Users read a vacuum pump's oil level through a flat glass on the front of its casing, and this part holds the glass and shows the lowest and highest levels, 5 mm below and 22 mm above the centre of a milled upright pad of 38 x 81 mm. Centred on the pad are a viewing slot of 59 x 10 mm, an O-ring on a line of 65 x 15.5 mm and the round-ended glass, 70 x 20 x 3 mm, which must stay 0.25 mm off the metal to squeeze the ring correctly; six M3 threads lie 13.3 mm to either side, at mid-height and 32.3 mm above and below. Yearly need is 4,000, for warm oil at up to 0.5 bar, with the ring pushing back by an estimated 3 N per mm of its length.

The depth of the glass seat matters most. At 3.25 mm it holds the 3 mm glass 0.25 mm off the casing once the frame is screwed down flat, so the screws can't over-squeeze the ring. The glass has over 0.2 mm of play round its edge.

At 4,000 a year a mould pays, and it forms seat, window and level marks in one shot. PA6-GF30 is strong enough: gas adds 0.05 MPa × 956 mm² = 48 N, or 0.3 N/mm along the ring, and 3.3 N/mm at 2.5 mm from the root of the 2.75 mm lip gives about 7 MPa.

The 60 x 12 mm window clears the viewing slot, yet its lip still backs the glass right over the O-ring, so the glass is squeezed there and hardly bent. Pockets from behind, between the screws, leave walls of about 2.4 mm that cool evenly. Seat and pockets open to the back, window and screw holes to the front, so the mould needs no slides. The marks are ribs 0.5 mm high, which can't rub off like print.

The model, in FreeCAD:

```python
"""Glass frame."""

import math

import FreeCAD as App
import Part
from FreeCAD import Vector


def pairs(*places):
    return [(side * x, y) for x, y in places for side in (-1, 1)]


WINDOW = (60, 12)
SIGHT_SCREWS = pairs((13.3, -32.3), (13.3, 0), (13.3, 32.3))
FRAME_W, FRAME_H, FRAME_R, FRAME_T, MARKS = 38, 81, 7, 6, (-5, 22)
GLASS = (70, 20)
GLASS_T = 3
GLASS_GAP = 0.25


def join_arcs(arcs):
    """Closed wire of counterclockwise arcs with straight lines between them."""
    edges = []
    for arc, following in zip(arcs, arcs[1:] + arcs[:1]):
        edges.append(arc)
        edges.append(Part.makeLine(arc.Vertexes[-1].Point, following.Vertexes[0].Point))
    return Part.Wire(edges)


def rounded_rectangle(width, height, radius, z, inset=0):
    x, y = width / 2 - radius, height / 2 - radius
    corners = [(x, y, 0), (-x, y, 90), (-x, -y, 180), (x, -y, 270)]
    return join_arcs([
        Part.makeCircle(radius - inset, Vector(cx, cy, z), Vector(0, 0, 1), start, start + 90)
        for cx, cy, start in corners
    ])


def slot(length, width, z, inset=0):
    """Slot with its length along y."""
    y = (length - width) / 2
    return join_arcs([
        Part.makeCircle(width / 2 - inset, Vector(0, cy, z), Vector(0, 0, 1), start, start + 180)
        for cy, start in ((y, 0), (-y, 180))
    ])


def rectangle(width, height, z, inset=0):
    x, y = width / 2 - inset, height / 2 - inset
    return Part.makePolygon([
        Vector(x, y, z), Vector(-x, y, z), Vector(-x, -y, z), Vector(x, -y, z), Vector(x, y, z)
    ])


def tapered(profile, size, z, amount, taper):
    """Solid that rises from z and narrows by the taper angle on each side."""
    inset = amount * math.tan(math.radians(taper))
    return Part.makeLoft([profile(*size, z), profile(*size, z + amount, inset)], True, True)


def frame_openings():
    """Window and screw holes, which open toward the front."""
    openings = [tapered(slot, WINDOW, GLASS_T + GLASS_GAP, FRAME_T, -10)]
    for x, y in SIGHT_SCREWS:
        openings.append(Part.makeCone(1.65, 1.75, FRAME_T, Vector(x, y, 0)))
    return openings


def make_glass_frame():
    frame = tapered(rounded_rectangle, (FRAME_W, FRAME_H, FRAME_R), 0, FRAME_T, 2)
    frame = frame.makeFillet(1, [e for e in frame.Edges if e.BoundBox.ZMin > FRAME_T - 0.01])
    # seat of the glass
    frame = frame.cut(tapered(slot, (GLASS[0] + 0.6, GLASS[1] + 0.6), 0, GLASS_T + GLASS_GAP, 1))
    # cored between the screws
    core = tapered(rounded_rectangle, (4, 23, 1.5), 0, FRAME_T - 2.4, 2)
    frame = frame.cut([core.translated(Vector(x, y, 0)) for x, y in pairs((14.6, -16), (14.6, 16))])
    # lowest and highest oil level
    mark = tapered(rectangle, (FRAME_W - 3, 1.2), FRAME_T, 0.5, 15)
    frame = frame.fuse([mark.translated(Vector(0, y, 0)) for y in MARKS]).removeSplitter()
    return frame.cut(frame_openings()).removeSplitter()


result = make_glass_frame()
Part.show(result)
```
